- This sliding bar locks an aircraft's folding arm, level or folded, and is drawn back by two fingers.
- Datum: distances inboard of the arm's pivot, heights from the bar's mid-height, mm.
- It runs in slots in two 6 mm cheeks, 21 apart. The slots are 6.1 high and reach from 8 to 39, with 1.6 corner radii.
- Shut, its front edge stands at 11. It must draw back by 12.
- The arm's tail fits between the cheeks: two ears, each 4.4 thick, 19.8 over both. Their ledge is at height -3 at 21 inboard and rises outward at 6°. It presses up with 340 N, or 1 kN in a hard landing.
- With the arm folded, a tooth can press down with 450 N, or 1.3 kN in a 3 g jolt, on the front 2.5 mm.
- A finger knob goes on each end with an M3 screw. An M3 guide screw, inside a 6 mm spring, enters the middle of the rear edge.
- Rinsed daily. 1,440 a year.

A plain bar would rattle on a sloping ledge, so the underside is a wedge: over the front 10 mm it rises at the ledge's 6°, leaving about 5 mm at the front edge. The faces then lie flat on each other. On two ears, 1 kN spreads over 2 x 4.4 x 10 mm, or 11 MPa.

The wedge is cut only 20.6 mm wide. Outside that, in the cheeks' slots, the bar keeps its full 6 mm and is guided with 0.1 mm of play. It is 16 mm wide, so its rear edge meets the slot's end after 12 mm of travel; 1.2 mm chamfers there clear the slot's corner radii.

The length is 33.4 mm against 33 mm over the cheeks. The knobs therefore tighten on the bar and not on the cheeks.

It is milled from flat bar in stainless 303, which rinsing doesn't rust and which taps well for the three M3 holes.

CAD program (CadQuery, mm):

```python
"""Latch bar. The origin is its centre, 19 mm inboard of the arm's pivot when shut; +x points outward, to the pivot, and +z up."""

import math

import cadquery as cq

M3_CORE = 2.5
LATCH_W, LATCH_T, LATCH_L, LATCH_CHAMFER, LATCH_NOSE_CHAMFER = 16, 6, 33.4, 1.2, 0.4
WEDGE_SLOPE = 6
WEDGE_L = 10
WEDGE_W = 20.6
LATCH_SCREW_TAP = 9


def rod(d, at, way, length):
    """A cylinder from a point along a direction: the room of a hole, or a boss."""
    return cq.Workplane(obj=cq.Solid.makeCylinder(d / 2, length, cq.Vector(*at), cq.Vector(*way)))


def blind_thread(d, core, at, way, depth):
    return rod(d, at, way, depth).union(rod(core, at, way, depth + 2))


LATCH_TAPS = [((0, s * LATCH_L / 2, 0), (0, -s, 0)) for s in (1, -1)]
WEDGE_HEEL = (LATCH_W / 2 - WEDGE_L, -LATCH_T / 2)

wedge = (
    cq.Workplane("XZ")
    .polyline([
        WEDGE_HEEL,
        (LATCH_W / 2, -LATCH_T / 2),
        (LATCH_W / 2, -LATCH_T / 2 + WEDGE_L * math.tan(math.radians(WEDGE_SLOPE))),
    ])
    .close()
    .extrude(WEDGE_W / 2, both=True)
)

part = (
    cq.Workplane("XY")
    .box(LATCH_W, LATCH_L, LATCH_T)
    .edges("|Y and <X").chamfer(LATCH_CHAMFER)
    .edges("|Y and >X").chamfer(LATCH_NOSE_CHAMFER)
    .cut(wedge)
)
for at, way in LATCH_TAPS:
    part = part.cut(blind_thread(3, M3_CORE, at, way, 7))
part = part.cut(blind_thread(3, M3_CORE, (-LATCH_W / 2, 0, 0), (1, 0, 0), LATCH_SCREW_TAP))

result = part
```
